At the elbow of a robot arm, this part houses the reducer and joins it to the upper arm, a rectangular tube 250 mm wide and 100 mm thick. Positions run along the elbow's axis from the tube's middle plane, positive toward the motor. The reducer's flange, 280 mm in diameter, lies from -83 to -25. A ring 22 mm thick that carries it is welded in from -25 to -3, and a motor plate of 274 mm diameter follows up to +24. The forearm turns beyond -95, and a stop on it sweeps past 157 mm from the axis. The drive's peak torque is 6,000 N m. It works indoors; 120 a year.

Between the 280 mm flange and the stop at 157 mm radius there is room for a plain round shell and little else. The drum is 299 mm outside and 283 mm inside. That leaves 1.5 mm round the flange and 7.5 mm to the stop.

It starts as S355 seamless tube with a 12 mm wall, sawn to length. Its raw bore of 275 mm would not admit the flange, so it is bored out to leave 8 mm. Boring also makes it round, which so small a clearance needs.

The length is 150 mm, centred on the arm, so 25 mm stands beyond the tube on each side for the weld, and 20 mm stays free to the forearm. At 6,000 N m the shell's shear stress is about 6 MPa.

CAD program (FreeCAD, mm):

```python
"""Elbow drum. z = 0 is its end at the motor, and z runs toward the forearm; the upper arm tube's middle plane is z = 75.
near and far are the places of its ends from the robot's middle plane, where the tube's middle lies at 175."""

import FreeCAD as App
import Part
from FreeCAD import Vector

ELBOW_DRUM = dict(od=299, wall=8, near=100, far=250)


def tube(od, bore, z0, z1):
    outer = Part.makeCylinder(od / 2, z1 - z0, Vector(0, 0, z0))
    inner = Part.makeCylinder(bore / 2, z1 - z0, Vector(0, 0, z0))
    return outer.cut(inner)


s = ELBOW_DRUM

result = tube(s["od"], s["od"] - 2 * s["wall"], 0, s["far"] - s["near"])
Part.show(result)
```
